Two side plates hold the spring drive of a circuit breaker. We want one post design that ties them together in two places and carries different parts there. Positions are from the left plate's inner face.

- The plates' inner faces are 155 mm apart. Each has a 9 mm hole on the post's axis.
- First place: a latch at 40 to 46.35 mm and a lever at 48.05 to 52.8 mm, both with 16 mm bores. They turn on the post and must not wander along it. The charged springs load the latch with 15 N m / 28 mm = 540 N.
- Second place: a rubber buffer, bore 15.5 mm, at 67.7 to 88.2 mm. With the breaker open it is pressed with 770 N × 66 / 48 = 1.06 kN, and it takes a knock at the end of each opening.
- Clean indoor air, light grease.
- 1,200 posts a year.

One post for both places means one set-up at 1,200 a year; the grooves simply stay empty in the second.

It is a 15.88 mm bar, 155 mm long, so its end faces set the distance between the plates. M8 threads 15 mm deep in both ends take bolts through the 9 mm holes. The diameter gives latch and lever 0.12 mm play, and the 15.5 mm buffer grips it.

Three clip grooves, 1.35 mm wide, start at 38.5, 46.55 and 53 mm. Three clips thus hold two parts, because the middle one serves both.

The grooves are 12 mm in diameter, and they are the weak section. In the second place, taken as a beam resting on its ends, the left plate carries 527 N. At 54.4 mm that gives 28.7 N m over 170 mm³, or about 170 MPa, before the notch and the knocks. That is why the steel is tempered 42CrMo4 and not a plain free-cutting grade.

The part in build123d (millimetres):

```python
"""Cross post."""

from build123d import *

LINK = 4.76
CRANK = 6.35
PITCH = {3: 0.5, 4: 0.7, 5: 0.8, 6: 1, 8: 1.25, 10: 1.5, 12: 1.75, 16: 2, 20: 1.5}  # M20 is fine
TAP_DRILL = {3: 2.5, 4: 3.3, 5: 4.2, 6: 5, 8: 6.8, 10: 8.5, 12: 10.2, 16: 14, 20: 18.5}
THREAD_DEPTH = {6: 12, 8: 15, 10: 18, 16: 23}  # of blind holes
CHEEK_X = (477, 632)
CLOSE_LATCH_X = 517
POST_D = 16
POST_BAR = 15.88
INTERLOCK_X = 525.05
WAYS = {"+x": Vector(1, 0, 0), "-x": Vector(-1, 0, 0), "+y": Vector(0, 1, 0), "-y": Vector(0, -1, 0), "+z": Vector(0, 0, 1), "-z": Vector(0, 0, -1)}
CUT = Mode.SUBTRACT


def facing(point, way):
    """The plane at point whose normal is way; its x lies along x, or along y if way does."""
    return Plane(origin=point, x_dir=(0, 1, 0) if way[1] == "x" else (1, 0, 0), z_dir=WAYS[way])


def at(point, way="+z", turn=0):
    return facing(point, way).location * Rot(0, 0, turn)


def size(span):
    return span[1] - span[0]


def outline(points, r=0):
    with BuildSketch() as shape:
        area = sum(a[0] * b[1] - a[1] * b[0] for a, b in zip(points, [*points[1:], points[0]]))
        Polygon(*(points if area > 0 else points[::-1]), align=None)
        if r:
            fillet(shape.vertices(), r)
    return shape.sketch


def turned(profile, place=Location(), mode=Mode.ADD):
    """Revolves (radius, height) points about the z of place."""
    revolve(place * (Plane.XZ * outline(profile)), Axis.Z.located(place), mode=mode)


def stepped(start, *steps, bore=0):
    """Profile of a shaft: each step is a diameter and the height where it ends."""
    points, z = [(bore / 2, start)], start
    for d, end in steps:
        points += [(d / 2, z), (d / 2, end)]
        z = end
    return points + [(bore / 2, z)]


def lathed(profile, lead=0.5):
    """A turned piece, with a lead-in on each square outer edge that has room for one."""
    corners, points = [Vector(p) for p in profile], []
    for before, p, ahead in zip(corners[-1:] + corners, corners, corners[1:] + corners[:1]):
        come, go = p - before, ahead - p
        sharp = p.X > 0 and come.dot(go) == 0 and come.cross(go).Z > 0 and min(come.length, go.length) > 2.9 * lead
        points += [p - come.normalized() * lead, p + go.normalized() * lead] if sharp else [p]
    turned([(p.X, p.Y) for p in points])


def tapped_holes(points, way, d, depth=None):
    """Blind holes that run along way: the thread, two pitches of core hole, and the drill's point."""
    depth, core = depth or THREAD_DEPTH[d], TAP_DRILL[d] / 2
    floor = depth + 2 * PITCH[d]
    for point in points:
        turned([(0, 0), (d / 2, 0), (d / 2, depth), (core, depth), (core, floor), (0, floor + 0.6 * core)], at(point, way), CUT)


LATCH_CLIP_XS = [CLOSE_LATCH_X - 1.5, CLOSE_LATCH_X + CRANK + 0.2, INTERLOCK_X + LINK + 0.2]

with BuildPart() as post:
    lathed(stepped(0, (POST_BAR, size(CHEEK_X))))
    tapped_holes([(0, 0, 0)], "+z", 8)
    tapped_holes([(0, 0, size(CHEEK_X))], "-z", 8)
    for x in LATCH_CLIP_XS:
        turned(stepped(x - CHEEK_X[0], (POST_D, x - CHEEK_X[0] + 1.35), bore=12), mode=CUT)

result = post.part
```
